- Presses a cooler's base on a processor with 130 to 220 N in all, by pulling up on a lug at each side.
- Datum: centre of the base's top. Two M3 screws hold the part there, 8 mm either side of its long axis.
- Lugs: 6 mm wide, 44 to 47 mm out, undersides 8.5 mm below the datum, with a 0.5 mm lip down along the outer 1 mm. They give about 1 mm under load.
- One end hooks straight on its lug. The other carries a separate hanging latch: its leg is 11 x 1.5 mm, and its 14 mm shoulders rock at a point 45.9 mm out and 8.9 mm up. The leg must swing outward 35 degrees and stop just past upright.
- A thumb pushes down on the latch with up to 110 N, 55 mm out.
- Room: heat pipes rise 23 mm either side of the axis, and a fan hangs 16.7 mm above the datum.
- 100,000 a year.

Long spring travel in little height points to a strip spring. It is stamped and bent from soft C45, 0.9 mm thick, then hardened to 45 HRC, nickel-plated and baked.

Each arm is 37 mm from root to lug. It is 18 mm wide at the waist and widens to 31 mm at the root, so that stress stays even: about 15 N/mm. Sprung 5.4 mm, less 0.9 mm that the lugs give, both ends press with 2 × 15 × 4.5 = 135 N. That is near the lower limit, but a stiffer arm would need more thumb. The slot keeps the latch from tipping under the thumb, so the lever is 55 - 8 = 47 mm: at 110 N the root sees 110 × 47 / (31 × 0.9² / 6) = 1,235 MPa, only 5% under the roughly 1,300 MPa yield.

The fixed end turns down into a leg with a 6.6 x 6 mm window over a 2 mm bar. The other end rises at 35 degrees as a spoon. Its 11.6 x 2.5 mm slot passes the latch's leg but not its shoulders, and its edges stop the swing. Bends have a 1.5 mm inside radius. The program draws the clip hooked and sprung. It must be made with each root and knee bent 6 degrees further up, so that its free ends stand 5.4 mm higher; made as drawn, it would not press at all.

CAD program (CadQuery, mm):

```python
"""Spring clip, drawn hooked and sprung; when free, each root and knee is bent 6 degrees further up."""

from math import copysign, cos, radians, sin, tan
import cadquery as cq

LID_Z = 7.5  # top of the processor over the motherboard, 6.5 to 8.2 by its socket
BASE_H = 11
CLIP_SCREW_D = 3
CLIP_SCREW_Y = 8
RING_R = 44
CATCH_Z = 9.5
CATCH_LIP = 0.5
CLIP_T, CLIP_W, CLIP_BEND_R = 0.9, 18, 1.5
CLIP_ROOT, CLIP_WAIST, CLIP_KNEE, ROOT_W, ROOT_SLOPE = 8, 28, 30, 31, 2
CREST_X, CREST_Z, SPOON_X, SPOON_L, SPOON_R, SPOON_SLOPE = 38, 24, 41.8, 11, 7.5, 35
CLIP_Z = LID_Z + BASE_H
HOOK_X, HOOK_Z = RING_R + 1.1, CATCH_Z + CATCH_LIP
LATCH_T = 1.5
LEG_W = 11
LATCH_TOP = 35.3
PIVOT_X = HOOK_X + LATCH_T / 2
SLOT_L = 2.5  # the slot's edges stop the leg just past upright
EYE_W, EYE_H, EYE_BAR = 6.6, 6, 2


def polar(r, angle):
    return r * cos(radians(angle)), r * sin(radians(angle))


def bent_strip(line, thickness, radius, width):
    """Sheet bent along a middle line of (x, z) corners."""
    points = [cq.Vector(*p) for p in line]
    runs = [(b - a).normalized() for a, b in zip(points, points[1:])]
    normals = [cq.Vector(-u.y, u.x) for u in runs]
    middle_r = radius + thickness / 2

    def bends(side):
        """Start, middle and end of each bend's arc, on one side of the sheet."""
        arcs = []
        for corner, u, v, n, m in zip(points[1:], runs, runs[1:], normals, normals[1:]):
            turn = copysign(1, u.cross(v).z)
            reach = middle_r * tan(u.getAngle(v) / 2)
            start, end = corner - u * reach, corner + v * reach
            centre = start + n * (middle_r * turn)
            outward = (corner - centre).normalized()
            arcs.append((start + n * side, centre + outward * (middle_r - turn * side), end + m * side))
        return arcs

    half = thickness / 2
    first, last = points[0] + normals[0] * half, points[-1] + normals[-1] * half
    profile = cq.Workplane("XZ").moveTo(first.x, first.y)
    for start, middle, end in bends(half):
        profile = profile.lineTo(start.x, start.y).threePointArc(middle, end)
    profile = profile.lineTo(last.x, last.y)
    first, last = points[0] - normals[0] * half, points[-1] - normals[-1] * half
    profile = profile.lineTo(last.x, last.y)
    for start, middle, end in reversed(bends(-half)):
        profile = profile.lineTo(end.x, end.y).threePointArc(middle, start)
    return profile.lineTo(first.x, first.y).close().extrude(width / 2, both=True)


CLIP_ARM = [(CLIP_ROOT, CLIP_T / 2), (CLIP_KNEE, CLIP_T / 2 + (CLIP_KNEE - CLIP_ROOT) * tan(radians(ROOT_SLOPE))), (CREST_X, CREST_Z - CLIP_Z)]
SPOON_TIP = cq.Vector(SPOON_X, CREST_Z - CLIP_Z) + cq.Vector(*polar(SPOON_L, SPOON_SLOPE))
CLIP_LINE = [(-HOOK_X, HOOK_Z - EYE_BAR - CLIP_Z), (-HOOK_X, CREST_Z - CLIP_Z), *[(-x, z) for x, z in CLIP_ARM[::-1]],
             *CLIP_ARM, (SPOON_X, CREST_Z - CLIP_Z), (SPOON_TIP.x, SPOON_TIP.y)]
CLIP_WINGS = [(i * x, j * width / 2) for j in (-1, 1) for i in (j, -j) for x, width in ((CLIP_WAIST, CLIP_W), (CLIP_ROOT + 0.5, ROOT_W))[::i * j]]


def eye():
    """The window that hooks under a lug; x runs up from the end of the leg."""
    return cq.Sketch().push([(EYE_BAR + EYE_H / 2, 0)]).rect(EYE_H, EYE_W).reset().vertices().fillet(0.6)


def latch_slot():
    """The latch's leg hangs through it; x runs up the spoon's slope, to 0 at its tip."""
    pivot = (SPOON_TIP.x - PIVOT_X - CLIP_T / 2 * sin(radians(SPOON_SLOPE))) / cos(radians(SPOON_SLOPE))
    return cq.Sketch().push([(-pivot - SLOT_L / 2, 0)]).rect(SLOT_L, LEG_W + 0.6).reset().vertices().fillet(0.3)


ahead, rise = polar(1, SPOON_SLOPE)
spoon = cq.Plane((SPOON_TIP.x, 0, SPOON_TIP.y), (ahead, 0, rise), (-rise, 0, ahead))
leg = cq.Plane((-HOOK_X, 0, CLIP_LINE[0][1]), (0, 0, 1), (1, 0, 0))  # the fixed hook

# the arms widen toward their roots, so that they are stressed evenly
wings = cq.Workplane("XY").polyline(CLIP_WINGS).close().extrude(LATCH_TOP, both=True)
clip = (
    cq.Workplane("XY")
    .rect(3 * HOOK_X, CLIP_W)
    .extrude(LATCH_TOP, both=True)
    .union(wings)
    .intersect(bent_strip(CLIP_LINE, CLIP_T, CLIP_BEND_R, ROOT_W))
)
clip = clip.edges(cq.selectors.ParallelDirSelector(spoon.zDir)).edges(">X").fillet(SPOON_R)
clip = clip.cut(cq.Workplane(spoon).placeSketch(latch_slot()).extrude(CLIP_T, both=True))
clip = clip.cut(cq.Workplane(leg).placeSketch(eye()).extrude(CLIP_T, both=True))
clip = clip.cut(
    cq.Workplane("XY")
    .pushPoints([(0, -CLIP_SCREW_Y), (0, CLIP_SCREW_Y)])
    .circle(CLIP_SCREW_D / 2 + 0.2)
    .extrude(LATCH_TOP, both=True)
)

result = clip
```
